A mobile parts washer stores 50 L of water-based cleaner with rust inhibitor in a round tank, relieved at 0.57 bar and proved at 1 bar, and we need its lower half, 3,000 a year. It meets a top half of 380 mm outside diameter whose edge lies 342 mm above the floor, and takes three bosses: 31.8 mm at the bottom centre, 27.8 mm at 147 mm height, 54 degrees left of front, and 23.8 mm at 137 mm height, 63 degrees right of front. Two castor legs, their tops 103 mm up, and two rear axle brackets bring in 280 N per wheel; the 12 mm axle crosses 170 mm behind the tank's axis at 70 mm height, and the bottom boss and plug hang 22 mm below the shell, over a sludge tray 30 mm high.

The half must hold pressure, carry the running gear and stay clear of axle and tray. A round shell spun from 1.2 mm DC01 needs only a mandrel, split because of the bead, which suits 3,000 a year.

The bottom is domed to a 900 mm radius. At proof it sees 0.1 x 900 / (2 x 1.2) = 38 MPa; the knuckle sees more, so each tank is proved. A 420 mm dome from the same knuckle height would hang 12 mm lower and leave too little room for the tray. The 70 mm knuckle passes the axle with 7 mm to spare; a 30 mm one would hit it.

The mouth widens into a bell of 380.4 mm inside diameter, which takes the top half with 0.2 mm all round for a lap weld. Its flared lip leads that half in. A bead about 3 mm high stiffens the wall below the mouth. The two side holes are cut after spinning; all three boss holes are 0.2 mm over their bosses.

The model, in build123d:

```python
"""Tank bottom."""

from math import asin, degrees
from build123d import *

G14 = (13.157, 1.337)
G38 = (16.662, 1.337)
G12 = (20.955, 1.814)
TANK_R, TANK_TOP, CROWN, KNUCKLE = 190, 656, 420, 70
TANK_T, TANK_LOW, LOW_CROWN = 1.2, 58, 900  # the flatter bottom leaves room for a tray under its plug
RIB_TOP, RIB_LOW, RIB_W, RIB_H = 364, 325, 14, 3.5
LAP_TOP, LAP_LOW, LAP_GAP, LAP_FLARE = 351, 342, 0.2, 1  # lap of the girth seam; its flare leads the upper half in
NECK_D = 46
NECK_FOOT = 60
NECK_OUT = 32
LEAN = 19
BOSS_L = 16
BOSS_OUT = 13
BOSS_D = {G14: 24, G38: 28, G12: 32}  # holes for the G1/4 level, G3/8 drain and G1/2 sludge ports
DRAIN_ANGLE, DRAIN_Z, LEVEL_ANGLE, LEVEL_Z = 216, 147, -27, (137, 552)
DOWN = (Align.CENTER, Align.CENTER, Align.MAX)


def frame(at, z, x):
    return Plane(at, x_dir=x, z_dir=z).location


def boss_at(angle, z):
    """The face of a boss in the tank wall: z outward, x up."""
    return Rot(0, 0, angle) * frame((TANK_R + BOSS_OUT, 0, z), (1, 0, 0), (0, 0, 1))


AT_NECK = Pos(0, 0, TANK_TOP + NECK_OUT)
AT_HEAD = Pos(0, 0, TANK_TOP - CROWN) * Rot(LEAN, 0, 0) * Pos(0, 0, CROWN + NECK_OUT)
AT_DRAIN, AT_LEVEL = boss_at(DRAIN_ANGLE, DRAIN_Z), [boss_at(LEVEL_ANGLE, z) for z in LEVEL_Z]
AT_SLUDGE = Pos(0, 0, TANK_LOW - BOSS_L + 2) * Rot(180, 0, 0)
TANK_HOLES = {1: [(AT_NECK, NECK_FOOT), (AT_HEAD, NECK_D), (AT_LEVEL[1], BOSS_D[G14])], -1: [(AT_SLUDGE, BOSS_D[G12]), (AT_DRAIN, BOSS_D[G38]), (AT_LEVEL[0], BOSS_D[G14])]}


def tank_line(side):
    """The outside of the upper (1) or lower (-1) half, as (r, z); the lower takes the upper in a bell."""
    apex, radius, z = (TANK_TOP, CROWN, RIB_TOP) if side > 0 else (TANK_LOW, LOW_CROWN, RIB_LOW)
    turn, bell = degrees(asin((TANK_R - KNUCKLE) / (radius - KNUCKLE))), TANK_R + TANK_T + LAP_GAP
    bead = [(TANK_R, z + side * RIB_W / 2), (TANK_R + RIB_H, z), (TANK_R, z - side * RIB_W / 2)]
    mouth = [(TANK_R, LAP_LOW)] if side > 0 else [(TANK_R, LAP_LOW - 5), (bell, LAP_LOW - 1), (bell, LAP_TOP - 3), (bell + LAP_FLARE, LAP_TOP)]
    with BuildLine() as line:
        crown = JernArc((0, apex), (1, 0), radius, -side * turn)
        knuckle = JernArc(crown @ 1, crown % 1, KNUCKLE, -side * (90 - turn))
        FilletPolyline(knuckle @ 1, *bead, *mouth, radius=5)
    return line.wire()


side = -1

line = tank_line(side)
with BuildPart() as half:
    with BuildSketch(Plane.XZ):
        with BuildLine():
            add(line)
            Polyline(line @ 1, (0, (line @ 1).Y), line @ 0)
        make_face()
    revolve(axis=Axis.Z)
    offset(amount=-TANK_T, openings=half.faces().filter_by(GeomType.PLANE))
    for place, d in TANK_HOLES[side]:
        with Locations(place):
            Cylinder(d / 2, 45, align=DOWN, mode=Mode.SUBTRACT)

result = half.part
```
